A fitter's finger, pushing with up to 20 N through a 0.5 mm rubber membrane, works a small switch inside a drive's aluminium body by way of this part. Below the outer face on which the membrane lies, there is a recess 9 mm wide and 2.2 mm deep, then a 3.2 mm guide hole down to about 8.7 mm, and the switch button waits at 11.65 mm with a stroke of 0.3 mm and a return spring of its own. Two are used in each drive, 4,000 a year, and they must slide without grease from -25 to 75 °C.

The part only has to slide and pass on a push, so acetal suits it: it runs dry on aluminium and moulds in one shot. At 4,000 a year a small mould replaces turning them one by one.

The stem is 3 mm in the 3.2 mm hole. At 20 N it sees 20 / 7.1 = 2.8 MPa. The overall length of 11.5 mm leaves 0.15 mm to the button, so the membrane never holds the switch down. Gap and stroke add up to 0.45 mm of travel.

A 6 mm head gives the finger something to find and cannot fall through the hole. It is 1.5 mm thick, which leaves 0.7 mm beneath it in the recess, more than the travel, so the switch closes before the head lands. The top is flat and flush with the outer face, so the membrane lies level. The switch's spring brings the plunger back through the 0.3 mm stroke, to within 0.15 mm of flush; the rest is the free gap to the button.

CAD program (FreeCAD, mm):

```python
"""Jog plunger."""

import FreeCAD as App
import Part
from FreeCAD import Vector

EDGE = 0.3  # edge break
JOG_D = 3
JOG_L = 11.5
JOG_HEAD_D = 6
JOG_HEAD_H = 1.5

# The half section between the contour and the axis, to revolve about z.
section = Part.Face(Part.makePolygon([
    Vector(0, 0, -JOG_L),
    Vector(JOG_D / 2 - EDGE, 0, -JOG_L),
    Vector(JOG_D / 2, 0, -JOG_L + EDGE),
    Vector(JOG_D / 2, 0, -JOG_HEAD_H),
    Vector(JOG_HEAD_D / 2 - EDGE, 0, -JOG_HEAD_H),
    Vector(JOG_HEAD_D / 2, 0, -JOG_HEAD_H + EDGE),
    Vector(JOG_HEAD_D / 2, 0, 0),
    Vector(0, 0, 0),
    Vector(0, 0, -JOG_L),
]))

plunger = section.revolve(Vector(0, 0, 0), Vector(0, 0, 1), 360)

result = plunger
Part.show(result)
```
